- Job: enclose the encoder at the tail of a 60 mm servo motor and carry the outlet of its lead. Stations z run rearward from the joint with the rear shield.
- Rear shield: spigot 55 x 3 mm with an O-ring; M3 threads on a 64 mm circle at 33° and every 90° on. On the same circle at 57°, screw heads 5.5 mm wide stand 3 mm high on the joint face.
- Inside: encoder 44 mm across to z 26, wires behind it to z 33.5.
- Lead outlet on top: flat seat 35 mm from the axis, 23 x 23 mm, z 9 to 32. Its M2.5 screws stand at z 25.3, 8.2 mm either side, and reach 4.2 mm in. A rubber bead 1.2 wide and 1.8 high works at 1.4. A 10 x 3 mm plug must pass.
- Keep 9 mm lanes free along the mounting screws, on a 70 mm circle at 45°.
- IP54; 20,000 a year; tools with one side action at most.

A deep cup with a raised seat on its side suits die casting. A380 also keeps knocks off the encoder. One slide forms the way through the seat; the mouth is then bored to 55 mm for the spigot.

The room is 35 mm deep, which clears the wires, and ends in a 2.5 mm wall. The pedestal stands 5 mm above the body. Its opening is 18.4 mm wide in front, for the plug, and narrows to 8 mm between the outlet's screws. A rebate 1.4 mm deep round it holds the bead. The M2.5 threads are blind, so they cannot leak.

Long screws run through the ribs from the rear. The ribs stop 5.3 mm short at the joint to clear the other heads, and 2.5 mm short at the rear, where the cover's own heads stand 0.5 mm proud. With draft, about 0.6 mm of wall is left beside these holes at the rear. It is the thinnest place and needs a careful drill.

The model, in FreeCAD:

```python
"""Encoder cover."""

import FreeCAD as App
import Part
from FreeCAD import Vector
from math import atan2, cos, degrees, hypot, radians, sin, tan

FRAME = 60
MOUNT_PCD = 70
FLUTE_R, RIB_R = 4.5, 2
HOUSING_X, HOUSING_L, REAR_T, COVER_L = 8.5, 72, 6.5, 37.5
REAR_X = HOUSING_X + HOUSING_L
COVER_X = REAR_X + REAR_T
CASE_PCD, CASE_ANGLE = 64, 57
COVER_ANGLE = 90 - CASE_ANGLE
RELIEF_R, RELIEF_FROM, RELIEF_FRONT, RELIEF_REAR = 28.7, 13.2, 5.3, 2.5
M3_CLEAR = 3.4
M25 = 2.5
M25_CORE = 2.05
COVER_END_T, THREAD_SPARE = 2.5, 0.7
LEAD_IN = 0.3
STOCK = 0.5  # on the machined faces of the castings
DRAFT_IN = 3.5
COVER_DRAFT = 0.8
COVER_DRAFT_IN = 1.7
SPIGOT_D = 55
SPIGOT_L = 3
OUTLET_X = 96
OUTLET_L = 23
OUTLET_W = 23
OUTLET_R = 1
PEDESTAL_H = 5
OUTLET_SCREW_AT = 16.3
OUTLET_SCREW_Y = 8.2
OUTLET_SEAT_H = 6.8
OUTLET_SCREW_L = 6
PEDESTAL_RIM = 2.3
PEDESTAL_BOSS_R = 4.2
BEAD_W = 1.2
BEAD_SET = 1.4
FLIP = App.Rotation(Vector(1, 0, 0), 180)
ORIGIN, AXIS_X, AXIS_Z = Vector(0, 0, 0), Vector(1, 0, 0), Vector(0, 0, 1)


def polar(r, angle):
    return r * cos(radians(angle)), r * sin(radians(angle))


def lean(height, angle):
    return height * tan(radians(angle))


def on_circle(d, count, start=0):
    return [polar(d / 2, start + 360 * k / count) for k in range(count)]


def outline(corners, inset=0, z=0):
    """A closed wire through corners (x, y), or (x, y, radius) where they are rounded, moved in by inset."""
    turning = sum(a[0] * b[1] - a[1] * b[0] for a, b in zip(corners, corners[1:] + corners[:1]))
    corners = corners[::1 if turning > 0 else -1]
    points = [Vector(c[0], c[1], z) for c in corners]
    pieces = []
    for k, corner in enumerate(corners):
        here = points[k]
        u = (here - points[k - 1]).normalize()
        v = (points[(k + 1) % len(points)] - here).normalize()
        turn, along = u.x * v.y - u.y * v.x, 1 + u.dot(v)
        inward = Vector(-u.y - v.y, u.x + v.x, 0) * (1 / along)
        tip = here + inward * inset
        if len(corner) > 2:
            hand = 1 if turn > 0 else -1
            radius = corner[2] - hand * inset
            reach = radius * abs(turn) / along
            center = tip + inward * (hand * radius)
            middle = center + (tip - center).normalize() * radius
            pieces.append((tip - u * reach, middle, tip + v * reach))
        else:
            pieces.append((tip, None, tip))
    edges = []
    for k, (start, middle, end) in enumerate(pieces):
        edges.append(Part.LineSegment(pieces[k - 1][2], start).toShape())
        if middle is not None:
            edges.append(Part.Arc(start, middle, end).toShape())
    return Part.Wire(edges)


def drafted(corners, height, angle, place=App.Placement()):
    """The outline extruded by height, with its walls leaning in by angle."""
    prism = Part.makeLoft([outline(corners), outline(corners, lean(abs(height), angle), height)], True, True)
    return prism.transformed(place.toMatrix())


def round_piece(corners):
    """A round piece from its section (r, z)."""
    section = Part.Face(outline(corners))
    section.rotate(ORIGIN, AXIS_X, 90)
    return section.revolve(ORIGIN, AXIS_Z, 360)


def quarters(corners):
    return [(*polar(hypot(x, y), degrees(atan2(y, x)) + 90 * k), *radius) for k in range(4) for x, y, *radius in corners]


def both_sides(corners):
    """Corners above the x axis, and their mirror images."""
    return [*corners, *[(x, -y, *radius) for x, y, *radius in reversed(corners) if y]]


def blind_thread(d, core, length, drilled):
    """A tapped hole that runs from z = 0 along +z, with the drill's point."""
    return round_piece([(0, 0), (d / 2, 0), (d / 2, length), (core / 2, length), (core / 2, drilled), (0, drilled + lean(core / 2, 20))])


FLUTE_AT = polar(MOUNT_PCD / 2, 45)[0] - FLUTE_R
BODY_CORNERS = quarters([(FRAME / 2, FLUTE_AT, RIB_R), (FLUTE_AT, FLUTE_AT, FLUTE_R), (FLUTE_AT, FRAME / 2, RIB_R)])
COVER_HOLES = on_circle(CASE_PCD, 4, COVER_ANGLE)
OUTLET_SCREWS = [(OUTLET_SCREW_AT, side * OUTLET_SCREW_Y) for side in (-1, 1)]
OUTLET_THREAD_L = OUTLET_SCREW_L - OUTLET_SEAT_H + PEDESTAL_H + THREAD_SPARE


def top_of_body(z, above=0):
    """The top of a piece on the axis, with x to the rear from its station z."""
    return App.Placement(Vector(0, FRAME / 2 + above, z), App.Rotation(Vector(0, 0, 1), Vector(1, 0, 0), Vector(0, 1, 0), "ZXY"))


def rib_reliefs(angle, z, depth):
    """The ends of the four ribs from that angle on, which are left off to make room for screw heads."""
    side, (out, up) = 90 * round(angle / 90), polar(1, COVER_ANGLE)
    hand, flute = 1 if angle > side else -1, FLUTE_AT + RIB_R
    corners = [(CASE_PCD / 2, RELIEF_FROM), ((RELIEF_R - RELIEF_FROM * up) / out, RELIEF_FROM, 1.5), (flute, (RELIEF_R - flute * out) / up, 1.5),
               (flute, flute + 1), (CASE_PCD / 2, flute + 1)]
    relief = drafted([(x, hand * y, *radius) for x, y, *radius in corners], depth, DRAFT_IN, App.Placement(Vector(0, 0, z), App.Rotation()))
    return [relief.rotated(ORIGIN, AXIS_Z, 90 * k) for k in range(4)]


def cover_room():
    mouth, depth = SPIGOT_D / 2 - STOCK, COVER_L - COVER_END_T
    return round_piece([(0, -STOCK), (mouth, -STOCK), (mouth - lean(depth, COVER_DRAFT_IN), depth, 1.5), (0, depth)])


def opening_corners(wider=0):
    """The way for the encoder lead through the pedestal; it runs on between the two screws."""
    rim, boss = PEDESTAL_RIM - wider, PEDESTAL_BOSS_R - wider
    wide, narrow, end = OUTLET_W / 2 - rim, OUTLET_SCREW_Y - boss, OUTLET_SCREW_AT - boss
    return both_sides([(rim, wide, 1 + wider), (end, wide, 1 + wider), (end, narrow, 4 - wider), (OUTLET_L - rim, narrow, 2 + wider)])


def cover_opening():
    return drafted(opening_corners(), -PEDESTAL_H - 7, DRAFT_IN, top_of_body(OUTLET_X - COVER_X, PEDESTAL_H))


def cover_casting():
    station, sunk = OUTLET_X - COVER_X, 1
    spread = lean(PEDESTAL_H + sunk, DRAFT_IN)
    casting = drafted(BODY_CORNERS, COVER_L + STOCK, COVER_DRAFT, App.Placement(Vector(0, 0, -STOCK), App.Rotation()))
    casting = casting.makeFillet(0.6, [e for e in casting.Edges if abs(e.CenterOfMass.z - COVER_L) < 1e-3])
    wide, corner_r = OUTLET_W / 2 + spread, OUTLET_R + spread
    pedestal = both_sides([(-spread, wide, corner_r), (OUTLET_L + spread, wide, corner_r)])
    casting = casting.fuse(drafted(pedestal, PEDESTAL_H + sunk, DRAFT_IN, top_of_body(station, -sunk))).removeSplitter()
    roof = next(face for face in casting.Faces if len(face.Wires) > 1)
    foot = next(wire for wire in roof.Wires if not wire.isSame(roof.OuterWire))
    casting = casting.makeFillet(1, foot.Edges)
    casting = casting.cut(cover_room())
    casting = casting.cut(cover_opening())
    casting = casting.cut(drafted(opening_corners(BEAD_W), -BEAD_SET, DRAFT_IN, top_of_body(station, PEDESTAL_H)))
    for relief in rib_reliefs(CASE_ANGLE, -STOCK, RELIEF_FRONT + STOCK) + rib_reliefs(COVER_ANGLE, COVER_L, -RELIEF_REAR):
        casting = casting.cut(relief)
    return casting


bore, depth = SPIGOT_D / 2, SPIGOT_L + STOCK
outlet_thread = blind_thread(M25, M25_CORE, OUTLET_THREAD_L, OUTLET_THREAD_L + 2 * THREAD_SPARE)

cover = cover_casting()
cover = cover.cut(Part.makeBox(2 * FRAME, 2 * FRAME, STOCK + 1, Vector(-FRAME, -FRAME, -STOCK - 1)))
cover = cover.cut(round_piece([(0, 0), (bore + LEAD_IN, 0), (bore, LEAD_IN), (bore, depth), (0, depth)]))
for x, y in COVER_HOLES:
    cover = cover.cut(Part.makeCylinder(M3_CLEAR / 2, COVER_L + 2, Vector(x, y, -1)))
for x, y in OUTLET_SCREWS:
    place = top_of_body(OUTLET_X - COVER_X, PEDESTAL_H) * App.Placement(Vector(x, y, 0), FLIP)
    cover = cover.cut(outlet_thread.transformed(place.toMatrix()))

result = cover.removeSplitter()
Part.show(result)
```
